Between a fixed axle and the acetal wheel of an underwater robot goes one plain bearing, which also keeps the wheel on.

All positions run outward from the wheel's inner face, in mm.
- Axle: shoulder at 3.7, tip at 44.3; its diameter falls from 19.0 to 18.2. The tip has a central hole for a 3.9 screw.
- Wheel hub: from 4 to 44; its bore grows from 23.6 to 24.4.
- The wheel needs some end play, but must not come off.
- A hub cap leaves room up to radius 26 and position 60.
- Radial load: up to 260 N at stall. Speed: 31 rpm, both ways.
- Always wet with pool water and never greased. It must not swell and seize.
- Needed: 160,000 a year.

HDPE takes up no water, so its clearances stay as moulded, and it slides on acetal without grease. The load is light: 260 N on 23.6 × 40 mm is 0.28 MPa.

The axle and the wheel's bore taper in opposite directions, and the sleeve follows both. Its bore falls from 19.3 to 18.5 mm and its outside grows from 23.2 to 24 mm. That keeps 0.15 mm of clearance on the axle and 0.2 mm under the wheel along the whole length, and it gives the injection mould its draft.

The outer end is closed by a 2.6 mm floor with a 4.3 mm screw hole. The screw clamps this floor on the axle's tip, so it cannot pinch the wheel. A flange 32 mm across and 2.6 mm thick holds the wheel on, 0.3 mm clear of its hub. With 0.3 mm at the shoulder, the end play is 0.6 mm. The mould parts under the flange.

CAD program (CadQuery, mm):

```python
"""Wheel bush."""

import cadquery as cq

WHEEL_FLOOR = 44
BUSH_D, STUB_D, BUSH_START = 24, 19, 4
BIG_HOLE = 4.3

r, bore, top = BUSH_D / 2, STUB_D / 2 + 0.15, WHEEL_FLOOR + 0.3
bush = (
    cq.Workplane("XZ")
    .polyline([
        (bore, BUSH_START),
        (r - 0.8, BUSH_START),
        (r - 0.4, BUSH_START + 0.5),
        (r, top),
        (r + 4, top),
        (r + 4, top + 2.6),
        (BIG_HOLE / 2, top + 2.6),
        (BIG_HOLE / 2, top),
        (bore - 0.42, top),
    ])
    .close()
    .revolve(360, (0, 0, 0), (0, 1, 0))
)

result = bush
```
